This rail forms the back of a sewing box lid and carries its two hinges. The lid stands open at 95 degrees, where people will knock it.

Heights start at the edge that is glued to the lid's panel; lengths start at the middle.

- Lid length 352 mm, rail height 16 mm.
- Hinge centres at ±110 mm on the outer face. Each leaf has three 2 mm screws, 10 mm apart, in a line 6 mm from the edge that meets the tray. They enter the wood by 6.5 mm.
- A 20 N knock at the lid's free edge pulls up to about 60 N on each screw.
- The side rails, 10 mm thick, have fingers at 0–4 and 10–16 mm.
- Screw tips must not reach the inside, where thread is kept.

Plan for 10,000 a year.

Six small screws hold the lid, so the rail is pine with its grain lengthwise: the screws then enter side grain, which grips better than end grain. Its 10 mm thickness takes pilots 7.5 mm deep, 1 mm more than the screws need, with 2.5 mm left on the inside.

The pilots are 1.4 mm for 2 mm screws. They sit 10 mm above the panel edge, as the leaves require, and the outermost is 46 mm from the corner joint.

The ends are notched with a disc cutter. Each keeps a single finger between heights 4 and 10 mm, which locks between the two fingers of the side rail. A notch depth of 10 mm, equal to the side rail's thickness, brings the corner flush.

CAD program (FreeCAD, mm):

```python
"""Lid back."""

import FreeCAD as App
import Part
from FreeCAD import Vector

LENGTH = 352
WALL = 10
LID_H = 18
EDGE = 1  # radius of the outer edges; the others are eased by sanding and drawn sharp
FINGER, GLUE_GAP = 6, 0.1
FIRST_FINGER, LID_FIRST_FINGER = 5, 4  # the finger at a wall's base is narrower
LIP = 2
HINGE_X = 110
HINGE_HOLES = [(x, -6) for x in (-10, 0, 10)]  # near the pin, far from the edge that the leaf heels on
HINGE_SCREW = dict(d=2, length=8, clear=2.2, pilot=1.4, depth=7.5)


def pair(x):
    return (-x, x)


def notches(height, first, at_base):
    """Lower and upper flank of each notch in a wall's end."""
    lines = [first - FINGER, *range(first, height - 2, FINGER)]
    return [(z - GLUE_GAP / 2, z + FINGER + GLUE_GAP / 2) for z in lines[0 if at_base else 1::2]]


def finger_wall(length, height, at_base, first=FIRST_FINGER):
    """A wall along x with its outer face on y = 0 and its rim up; at_base: its lowest notch is open."""
    wall = Part.makeBox(length, WALL, height, Vector(-length / 2, 0, 0))
    outer_edges = [
        e for e in wall.Edges
        if e.CenterOfMass.y < WALL - EDGE and e.CenterOfMass.z > EDGE
    ]
    wall = wall.makeFillet(EDGE, outer_edges)
    for low, high in notches(height, first, at_base):
        for x in pair(length / 2):
            wall = wall.cut(Part.makeBox(2 * WALL, WALL, high - low, Vector(x - WALL, 0, low)))
    return wall


def hinge_pilots(height):
    return [(at + x, height + z) for at in pair(HINGE_X) for x, z in HINGE_HOLES]


def lid_rail(length, at_base):
    return finger_wall(length, LID_H - LIP, at_base, LID_FIRST_FINGER)


blank = lid_rail(LENGTH, at_base=True)
places = hinge_pilots(LID_H - LIP)
screw = HINGE_SCREW

result = blank.cut([
    Part.makeCylinder(screw["pilot"] / 2, screw["depth"], Vector(x, 0, z), Vector(0, 1, 0))
    for x, z in places
]).removeSplitter()
Part.show(result)
```
